A turning head needs hard stops 370° apart, which one pin in one slot can't give. We want a loose piece that is carried along by a wheel and then stopped by the case.

Case and wheel have facing slots on a radius of 52 mm, both 8.6 mm wide with round ends. The case's slot is 4 mm deep and would let an 8 mm pin travel 119°. The wheel's is 3.5 mm deep and would let it travel 283°. The two faces stand 1 mm apart, and the wheel lies on top.

At the stop the drive can push with 60 N·m. The space is greased and hard to reach, so the piece must not rust or jam. Make 150 a year.

The two slots would give a pin 119 + 283 = 402° in all. That is 32° too much, and a longer piece loses its own arc once in each slot. So the dog spans 16° between the centres of its round ends.

It is 8 mm wide, which leaves 0.3 mm a side, and it is curved to the 52 mm radius so that it slides round without jamming. The slots and the gap add up to 8.5 mm of height. At 8 mm thick it has 0.5 mm to spare and still reaches 3 mm into the wheel when it lies on the case's floor.

At the stop 60 N·m press with 1.15 kN. On 8 × 3 mm that is 48 MPa, and the shear through the dog is 7 MPa. Stainless 304 plate stands both and doesn't rust. The outline is laser-cut, and tumbling smooths it for sliding.

CAD program (CadQuery, mm):

```python
"""Stop dog."""

import math
import cadquery as cq

STOP_R = 52
STOP_D = 8
STOP_ANGLE = 330
DOG_ARC = 16
DOG_T = 8


def polar(r, angle):
    return r * math.cos(math.radians(angle)), r * math.sin(math.radians(angle))


def stop_arc(sweep, play=0):
    """The outline of the dog, or, with play, of a slot in which the pin travels so many degrees."""
    arc = sweep - 2 * math.degrees(play / STOP_R)
    start, end = STOP_ANGLE - arc / 2, STOP_ANGLE + arc / 2
    inner = STOP_R - STOP_D / 2 - play
    outer = STOP_R + STOP_D / 2 + play
    return (
        cq.Workplane("XY")
        .moveTo(*polar(inner, start))
        .threePointArc(polar(inner, STOP_ANGLE), polar(inner, end))
        .tangentArcPoint(polar(outer, end), relative=False)
        .threePointArc(polar(outer, STOP_ANGLE), polar(outer, start))
        .tangentArcPoint(polar(inner, start), relative=False)
        .close()
    )


result = stop_arc(DOG_ARC).extrude(DOG_T)
```
